Sliding units on a machine bed are locked by hand: an M10 × 16 screw presses on a steel strip on the bed's front. Design the piece that carries this screw.

Datum is the top edge of the bed's front face. The strip is 4 mm thick and covers the face from 0 down to −20 mm. The slide's carrier has its front in the same plane as the bed's, from +11 to +66 mm, and is 100 mm long. It has two M8 threads at +44 mm, ±15 mm from its middle. Below, a cover lies on the bed's face up to −22 mm.

The part travels with the slide and must not touch the strip. Count on 5 kN from the screw, and on people who pull harder. It is locked and freed many times a day. Three per machine, 90 a year.

The screw pushes the lower end of the plate away from the bed, and two M8 screws hold it 51 mm higher. The bending moment there is 5,000 × 51 = 255 N·m. Through the screw holes and counterbores the 62 × 17 mm section keeps about 1,670 mm³, so it sees about 150 MPa. Somebody pulling twice as hard would bend mild steel. 42CrMo4 stands it, and its thread wears better under daily use.

The plate is milled, because its back is stepped: 5 mm deep below the carrier, which leaves 1 mm of air to the strip. Twelve millimetres remain for the M10 thread, set at −7 mm so that it presses on the strip.

The lower end tapers to 28 mm and stops at −18 mm, 4 mm above the cover. The M8 heads are sunk flush. It is blackened.

The model, in OpenSCAD:

```openscad
// Clamp plate. The top edge of the bed's front face is at y = -62, z = 390; x = 0 is the carrier's middle, -Y points away from the bed, and Z up.

$fn = 96;
eps = 0.01;

BED_HALF = 250;
BED_TOP = 390;
BED_T = 12;
BED_IN = BED_HALF - BED_T;
WAY_W = 100;
WAY_Y = BED_IN - WAY_W / 2;
STRIP_W = 20;
STRIP_T = 4;
STRIP_Z = BED_TOP - STRIP_W / 2;
CARRIER_LOW = 401;
SADDLE_Z = 456;
CARRIER_HALF = BED_HALF - WAY_Y;
CLAMP_W = 62;
CLAMP_T = 17;
back = -CARRIER_HALF;

// M8 x 25 cap screws
CLAMP_PLATE_SCREW_LENGTH = 25;
CLAMP_PLATE_SCREW_CLEAR = 9;
CLAMP_PLATE_SCREW_COUNTERBORE = 15;
CLAMP_PLATE_SCREWS = [for (x = [-15, 15]) [x, back - 9, 434]];

// M10 x 16 cap screw
CLAMP_SCREW_D = 10;
CLAMP_SCREW_PITCH = 1.5;
CLAMP_SCREW_LENGTH = 16;
CLAMP_SCREW = [0, back - STRIP_T - 16, STRIP_Z + 3];

module plate() {
    translate([0, back, 0])
        rotate([90, 0, 0])
            linear_extrude(CLAMP_T)
                polygon([
                    [14, STRIP_Z - 8],
                    [CLAMP_W / 2, STRIP_Z + 10],
                    [CLAMP_W / 2, SADDLE_Z - 1],
                    [-CLAMP_W / 2, SADDLE_Z - 1],
                    [-CLAMP_W / 2, STRIP_Z + 10],
                    [-14, STRIP_Z - 8]
                ]);
}

// A hole from y = 0 along +Y.
module hole(d, depth) {
    rotate([-90, 0, 0])
        cylinder(d = d, h = depth);
}

module counterbored(depth = 20) {
    hole(CLAMP_PLATE_SCREW_CLEAR, CLAMP_PLATE_SCREW_LENGTH);
    translate([0, -depth, 0])
        hole(CLAMP_PLATE_SCREW_COUNTERBORE, depth);
}

// Threads at their major diameter; blind ones are drilled four pitches past the screw's tip.
module tapped() {
    hole(CLAMP_SCREW_D, CLAMP_SCREW_LENGTH + ceil(4 * CLAMP_SCREW_PITCH));
}

difference() {
    plate();

    translate([-CLAMP_W, back - STRIP_T - 1, STRIP_Z - 10])
        cube([2 * CLAMP_W, STRIP_T + 1 + eps, CARRIER_LOW - STRIP_Z + 10]);

    for (s = CLAMP_PLATE_SCREWS)
        translate(s) counterbored();

    translate(CLAMP_SCREW) tapped();
}
```
